Each half of a robot tool changer carries a 50 mm cube that passes power and data without contact, and needs a plate between cube and rim, 400 a year. The rim has a flat seat and a pocket 21.1 mm wide, 10.2 high and 11 deep, with its roof 15 mm below the module's face, where two M3 screws arrive from that face, 6.5 mm inside the seat and 6.4 either side of centre. The next module leaves 24.3 mm beside the seat's centreline, on opposite sides in the two halves; the cube has two M5 threads, 9 mm deep, on the middle of its back, 8 and 32 mm below the module's face, and a snagged cable may pull on it with 250 N, at a plug 72 mm below that face.

A 50 mm plate centred on the seat would need 25 mm on each side, and one side has only 24.3. The plate is therefore 50 mm wide and set 5.5 mm over, which leaves 19.5 mm on the crowded side.

The two halves need opposite offsets. Tenon and screw holes are symmetric about the plate's middle height, 20 mm down, so one part serves both: it is simply turned over.

The cube's screws go in from the tenon's side, before the plate is mounted. Their heads sink 5.5 mm, below the seat, with 5 mm of metal under them; that sets the thickness of 10.5 mm. An M5 × 12 then reaches 7 mm into the cube. The counterbores clear the tenon by 2 mm.

Plate and tenon are milled in one piece from 6061-T6, so no joint between them can give. The pocket stops the tenon up, down and sideways, but an outward pull hangs on the two M3 screws alone. At the plug it pries on the plate's top edge, 15 mm above the pocket's roof: 250 × 72 / 15 = 1200 N, or 600 N of shear on each screw. On 5 mm² that is 120 MPa, about a third of what makes a class 8.8 screw yield.

The model, in build123d:

```python
"""Coupler plate. Symmetric about its middle height, so that it serves the tool half turned over."""

from collections import namedtuple
from math import radians, tan
from build123d import *

Thread = namedtuple("Thread", "d pitch core")
M3, M4, M5, M6 = Thread(3, 0.5, 2.5), Thread(4, 0.7, 3.3), Thread(5, 0.8, 4.2), Thread(6, 1, 5)
M8, M10 = Thread(8, 1.25, 6.8), Thread(10, 1.5, 8.5)
CLEAR = {M3: 3.4, M4: 4.5, M5: 5.5, M6: 6.6, M8: 9, M10: 11}
DRILL_ANGLE = 118
LEAD_IN = 0.5
TENON_W, TENON_H, TENON_L, TENON_R, TENON_Z = 21, 10, 10.5, 3, -20
TENON_SCREWS = [(-6.5, y) for y in (-6.4, 6.4)]
MODULE_W = 45
MODULE_H = 40
CUBE = 50
CUBE_OFFSET = -5.5
PLATE_T = 10.5
CUBE_SCREW_ZS, CUBE_SCREW_BORE, CUBE_SCREW_SINK = (-8, -32), 10, 5.5


def outline(points, plane=Plane.XZ):
    """A closed sketch through points; a third number rounds that corner."""
    with BuildSketch() as sketch:
        Polygon(*[p[:2] for p in points], align=None)
        for x, y, radius in (p for p in points if len(p) == 3):
            fillet(sketch.vertices().sort_by_distance((x, y, 0))[0], radius)
    return plane.location * sketch.sketch


def rounded(size, plane, inset=0):
    """A rectangle (length, width, corner radius), drawn in by inset all round."""
    with BuildSketch(plane) as sketch:
        RectangleRounded(size[0] - 2 * inset, size[1] - 2 * inset, size[2] - inset)
    return sketch.sketch


def point_of(d):
    return d / 2 / tan(radians(DRILL_ANGLE / 2))


def bore(*steps, point=False):
    """The room of a hole along -z, by steps of (diameter, depth)."""
    points, top = [(0, 0)], 0
    for d, depth in steps:
        points += [(d / 2, -top), (d / 2, -depth)]
        top = depth
    with BuildPart() as room:
        revolve(outline([*points, (0, -top - point * point_of(d))]), Axis.Z)
    return room.part


def drill(room, *places):
    with Locations(*places):
        add(room, mode=Mode.SUBTRACT)


def on_rim(angle, u, z, y=0):
    """A frame turned about the origin by angle: its z points outward at 0 and into the rim at 180, its y toward the module's face."""
    return Rot(0, 0, angle) * Plane((u, y, z), (0, 1, 0), (1, 0, 0)).location


def on_end(x, y, z):
    return on_rim(0, x, z, y)


CENTRED_DOWN = (Align.CENTER, Align.CENTER, Align.MAX)


def block(length, height=MODULE_H, width=MODULE_W, offset=0):
    """A module's block with the tenon that two screws draw up in its pocket."""
    with BuildPart() as part:
        with Locations((length / 2, offset, 0)):
            Box(length, width, height, align=CENTRED_DOWN)
        extrude(rounded((TENON_W, TENON_H, TENON_R), Plane(on_end(0, 0, TENON_Z))), -TENON_L)
        chamfer(part.faces().sort_by(Axis.X)[0].edges(), LEAD_IN)
        drill(bore((M3.d, height)), *TENON_SCREWS)
    return part.part


with BuildPart() as plate:
    add(block(PLATE_T, MODULE_H, CUBE, CUBE_OFFSET))
    drill(bore((CUBE_SCREW_BORE, CUBE_SCREW_SINK), (CLEAR[M5], PLATE_T)), *[on_rim(180, 0, z, -CUBE_OFFSET) for z in CUBE_SCREW_ZS])

result = plate.part
```
